- Holds a light source and a sensor board on either side of a glass disc, at the rear of a servo motor. Datum: its seat, z = 0, rearward positive, on the shaft's axis.
- Seat: 48.1 across, 1 deep; M2.5 threads at (±21, 0); a 2.2 hole at radius 21, 20°.
- Disc: 33 across, z = 11 to 12, fitted first. The carrier, with its board on, comes from behind and slides under it.
- Board: 48 round, with 2.7 holes at (±21, 0) and 1.55 holes at radius 21, 20° and 200°. Pins stand 0.8 below it on the +y side and need at least 1 mm to the disc.
- LED: can 4.7 across, 5.8 high, with a flange 5.4 × 0.3. It shines rearward at (0, −14.5); its wires go to the board at (0, −19.5).
- Up to 100 °C; positions must hold. 50,000 a year.

The optics must stay put at 100 °C, so I mould it in PPS-GF40, which creeps and swells little.

A height of 14 mm puts the board 2 mm above the disc and leaves 1.2 mm under its pins.

The body is a C with 2 mm walls and a 31 mm mouth. Held 7.5 mm off centre, it passes the disc, then slides home with the LED's deck beneath. The deck's edge lies 9.8 mm from the axis and clears the disc by 0.8 mm on the way. The deck spans z = 3.5 to 5.5, so the LED's lens ends at z = 9, 2 mm from the glass.

Two 5.6 mm columns take the screws straight from board to seat. Pegs of 1.5 mm locate the board, and one of 2.1 mm under the foot sets the angle. A flat 0.6 mm deep on the back keeps the gate's stub off the seat's rim.

CAD program (FreeCAD, mm):

```python
"""Encoder carrier. A C that opens toward the board's header, with a deck for the LED. Two columns take the screws; two pegs locate the board, and one clocks it in the shield's seat.
A flat on its back keeps the gate's stub off the seat's rim."""

import math
import FreeCAD as App
import Part
from FreeCAD import Vector

EDGE_BREAK = 0.3
CORNER_R = 0.5
MOULD_DRAFT = 0.6
GATE_ROOM = 0.6
CARRIER_D, CARRIER_H, CARRIER_WALL, DECK_Z, DECK_EDGE, COLUMN_D = 48, 14, 2, 3.5, -9.8, 5.6
CARRIER_MOUTH = 31
ENCODER_SPOTS = [(21, 0), (-21, 0)]
PEG_ON = 21
PEG_ANGLE = 20
LUG_D = 3.6
PEG_D = 1.5
PEG_H = 1.5
FOOT_PEG_D = 2.1
FOOT_PEG_H = 0.9
LED_D = 4.7
TRACK_R = 14.5
LED_WIRE_SPOT = (0, -19.5)
LED_WIRE_HOLE = (3.4, 1.4)
BOARD_SCREW_HOLE = 2.7
BOX_DRAFT = 1
BOX_PLAY = 0.1


def polar(r, angle, centre=Vector(0, 0, 0)):
    a = math.radians(angle)
    return centre + Vector(r * math.cos(a), r * math.sin(a), 0)


def arc(centre, r, start, end):
    """An arc from one angle to another, clockwise if end is below start."""
    return Part.Arc(*[polar(r, a, centre) for a in (start, (start + end) / 2, end)]).toShape()


def line(start, end):
    return Part.LineSegment(start, end).toShape()


def loft(bottom, top, height):
    """A solid from one outline on z = 0 to another at the height."""
    return Part.makeLoft([bottom, top.translated(Vector(0, 0, height))], True, True)


PEG_SPOTS = [polar(PEG_ON, PEG_ANGLE), polar(-PEG_ON, PEG_ANGLE)]


def deck_outline(inset, lean):
    """The segment of the carrier that holds the LED."""
    r = CARRIER_D / 2 - inset - lean
    edge = DECK_EDGE - inset + CARRIER_WALL / 4 - lean
    corner = CARRIER_WALL / 2 - lean
    y = edge - corner
    x = math.sqrt((r - corner) ** 2 - y ** 2)
    angle = math.degrees(math.atan2(y, x))
    return Part.Wire([
        arc(Vector(0, 0, 0), r, -180 - angle, angle),
        arc(Vector(x, y, 0), corner, angle, 90),
        line(Vector(x, edge, 0), Vector(-x, edge, 0)),
        arc(Vector(-x, y, 0), corner, 90, 180 - angle),
    ])


def drafted_deck(inset, height, angle):
    """A prism on z = 0 whose sides lean in by the draft angle."""
    lean = height * math.tan(math.radians(angle))
    return loft(deck_outline(inset, 0), deck_outline(inset, lean), height)


def room_outline(lean):
    """The inside of the C, around the columns and lugs and out through the mouth."""
    origin = Vector(0, 0, 0)
    room_r = CARRIER_D / 2 - CARRIER_WALL
    r = room_r - lean
    corner = CORNER_R - lean
    x = CARRIER_MOUTH / 2 - lean
    y = math.sqrt(r ** 2 - x ** 2)
    end = CARRIER_D - lean
    mouth = math.degrees(math.atan2(y, x))
    edges = []
    at = 180 - mouth
    for on, angle, width in (
        (ENCODER_SPOTS[0][0], 180, COLUMN_D),
        (PEG_ON, 180 + PEG_ANGLE, LUG_D),
        (ENCODER_SPOTS[0][0], 360, COLUMN_D),
        (PEG_ON, 360 + PEG_ANGLE, LUG_D),
    ):
        turn = math.degrees(math.asin((width / 2 + CORNER_R) / (room_r - CORNER_R)))
        before = polar(room_r - CORNER_R, angle - turn)
        after = polar(room_r - CORNER_R, angle + turn)
        spot = polar(on, angle)
        column_r = width / 2 + lean
        edges += [
            arc(origin, r, at, angle - turn),
            arc(before, corner, angle - turn, angle + 90),
            line(polar(corner, angle + 90, before), polar(column_r, angle - 90, spot)),
            arc(spot, column_r, angle - 90, angle - 270),
            line(polar(column_r, angle + 90, spot), polar(corner, angle - 90, after)),
            arc(after, corner, angle - 90, angle + turn),
        ]
        at = angle + turn
    edges += [
        arc(origin, r, at, 360 + mouth),
        line(Vector(x, y, 0), Vector(x, end, 0)),
        line(Vector(x, end, 0), Vector(-x, end, 0)),
        line(Vector(-x, end, 0), Vector(-x, y, 0)),
    ]
    return Part.Wire(edges)


def gate_outline(lean):
    """The strip that cuts the flat for the gate."""
    x = CARRIER_D / 2 + lean
    back = GATE_ROOM - CARRIER_D / 2
    low, high = back - CARRIER_WALL - lean, back + lean
    return Part.makePolygon([
        Vector(-x, low, 0), Vector(x, low, 0), Vector(x, high, 0), Vector(-x, high, 0), Vector(-x, low, 0),
    ])


lean = CARRIER_H * math.tan(math.radians(MOULD_DRAFT))

carrier = Part.makeCone(CARRIER_D / 2, CARRIER_D / 2 - lean, CARRIER_H)
carrier = carrier.cut(loft(room_outline(lean), room_outline(0), CARRIER_H))
carrier = carrier.fuse(drafted_deck(CARRIER_WALL / 4, DECK_Z + CARRIER_WALL, MOULD_DRAFT)).removeSplitter()
carrier = carrier.cut(drafted_deck(CARRIER_WALL, DECK_Z, BOX_DRAFT))
carrier = carrier.cut(loft(gate_outline(0), gate_outline(lean), CARRIER_H))

# LED and its wires
led_hole = Part.makeCylinder((LED_D + BOX_PLAY) / 2, DECK_Z + CARRIER_WALL, Vector(0, -TRACK_R, 0))
wire_r = LED_WIRE_HOLE[1] / 2
wire_x = LED_WIRE_HOLE[0] / 2 - wire_r
left = Vector(LED_WIRE_SPOT[0] - wire_x, LED_WIRE_SPOT[1], 0)
right = Vector(LED_WIRE_SPOT[0] + wire_x, LED_WIRE_SPOT[1], 0)
wire_slot = Part.Wire([
    arc(left, wire_r, 90, 270),
    line(polar(wire_r, 270, left), polar(wire_r, -90, right)),
    arc(right, wire_r, -90, 90),
    line(polar(wire_r, 90, right), polar(wire_r, 90, left)),
])
wire_hole = Part.Face(wire_slot).extrude(Vector(0, 0, DECK_Z + CARRIER_WALL))
carrier = carrier.cut(led_hole).cut(wire_hole)

# board screws
for x, y in ENCODER_SPOTS:
    carrier = carrier.cut(
        Part.makeCone(BOARD_SCREW_HOLE / 2 + lean, BOARD_SCREW_HOLE / 2, CARRIER_H, Vector(x, y, 0))
    )

# pegs
pegs = [Part.makeCylinder(PEG_D / 2, PEG_H, spot + Vector(0, 0, CARRIER_H)) for spot in PEG_SPOTS]
pegs.append(Part.makeCylinder(FOOT_PEG_D / 2, FOOT_PEG_H, PEG_SPOTS[0] - Vector(0, 0, FOOT_PEG_H)))
carrier = carrier.multiFuse(pegs).removeSplitter()

peg_ends = [
    e for e in carrier.Edges
    if e.CenterOfMass.z < -FOOT_PEG_H + 0.01 or e.CenterOfMass.z > CARRIER_H + PEG_H - 0.01
]
carrier = carrier.makeChamfer(EDGE_BREAK, peg_ends)

result = carrier
Part.show(result)
```
